This is the left side of a dredging crawler's body, from the deck up to the bolted lid. Sizes are in mm: x to the left from the middle, y rearward, z up from the ground.
- The deck's edge is at x 417, with its underside at z 370. Cross walls stand at y -235 and 637 and will be cut to suit the part. A 5 mm web at y -345 reaches up to z 524.
- The lid lies at z 627 and reaches to x 238. Its M6 screws stand at x 218, nine of them evenly from y -121 to 608, and need threads beneath.
- Ahead of y -195 another sheet carries the lid, out to x 247.
- A slurry hose 90 thick passes over the part, its middle at x 408, z 690, and may sag by 60.
- Fresh, silty water floods the body. 40 a year.

A square-cornered side would come up to z 627 right under the hose, whose underside is at 645. That leaves 18 mm for a sag of 60. So I slope the upper part: from x 420, z 528 the sheet leans in at 29.5° from level to x 245, and then runs flat under the lid to x 195.

That makes one sheet of 3.04 mm 304 with two folds at 4 mm inside radius, laser-cut and bent, which needs no tools of its own at 40 a year. It is 1,008 mm long. The folds stiffen it lengthwise, and the walls are welded in across it.

The flat strip takes nine 8.7 mm holes for clinch nuts, since 3 mm of sheet holds too little M6 thread. Ahead of y -195 the strip is cut away for the neighbouring sheet, and the slope's front edge runs back on a slant.

The part in FreeCAD (millimetres):

```python
"""Left shoulder."""

import math
import FreeCAD as App
import Part
from FreeCAD import Vector

T3 = 3.04
BEND_R = 4  # inside radius of folds in 3 mm sheet
CLINCH_D = 8.7
DECK_Z = 370
BODY_X, BODY_FRONT, BODY_REAR = 420, -368, 640
SHOULDER_Z, SHOULDER_X, RIM_X, RIM_Z = 528, 245, 195, 627
SHOULDER_NOSE = -262  # where the slanted front edge meets the top
BROW_REAR = -195
LID_ROW_X = 218
LID_ROWS_Y = (-212, 608)
LID_SIDE_SCREWS = 10


def edges_at(shape, corners):
    """The edges along y that run through the given corners of the section."""
    return [
        e for e in shape.Edges
        if any(math.hypot(e.CenterOfMass.x - p.x, e.CenterOfMass.z - p.z) < 0.01 for p in corners)
    ]


def folded(path, t, r):
    """A folded sheet that lies on the left of path, with inside radius r."""
    near = [Vector(x, BODY_REAR, z) for x, z in path]
    ways = [(b - a).normalize() for a, b in zip(near, near[1:])]
    far = []
    for p, a, b in zip(near, [ways[0], *ways], [*ways, ways[-1]]):
        far.append(p + Vector(0, -1, 0).cross(a + b) * (t / (1 + a.dot(b))))
    section = Part.Face(Part.makePolygon(near + far[::-1] + near[:1]))
    sheet = section.extrude(Vector(0, BODY_FRONT - BODY_REAR, 0))
    sheet = sheet.makeFillet(r + t, edges_at(sheet, near[1:-1]))
    return sheet.makeFillet(r, edges_at(sheet, far[1:-1]))


SHOULDER_PATH = [(-RIM_X, RIM_Z), (-SHOULDER_X, RIM_Z), (-BODY_X, SHOULDER_Z), (-BODY_X, DECK_Z)]
SHOULDER_SLOPE = math.atan2(RIM_Z - SHOULDER_Z, BODY_X - SHOULDER_X)
LID_SIDE_YS = [LID_ROWS_Y[0] + k * (LID_ROWS_Y[1] - LID_ROWS_Y[0]) / (LID_SIDE_SCREWS - 1) for k in range(LID_SIDE_SCREWS)]


def shoulder():
    run = math.hypot(RIM_Z - SHOULDER_Z, BODY_X - SHOULDER_X)
    along = Vector(math.cos(SHOULDER_SLOPE), 0, math.sin(SHOULDER_SLOPE))
    normal = Vector(-math.sin(SHOULDER_SLOPE), 0, math.cos(SHOULDER_SLOPE))
    sheet = folded(SHOULDER_PATH, T3, BEND_R)

    # the slanted nose, and the notch for the brow
    corners = [(8, BODY_FRONT), (run + 80, BODY_FRONT), (run + 80, BROW_REAR), (run - 8, BROW_REAR), (run - 8, SHOULDER_NOSE)]
    start = Vector(-BODY_X, 0, SHOULDER_Z) - normal * 40
    points = [start + along * u + Vector(0, y, 0) for u, y in corners]
    nose = Part.Face(Part.makePolygon(points + points[:1])).extrude(normal * 80)

    holes = [Part.makeCylinder(CLINCH_D / 2, T3, Vector(-LID_ROW_X, y, RIM_Z - T3)) for y in LID_SIDE_YS[1:]]
    return sheet.cut(nose).cut(Part.makeCompound(holes)).removeSplitter()


result = shoulder().mirror(Vector(0, 0, 0), Vector(1, 0, 0))
Part.show(result)
```
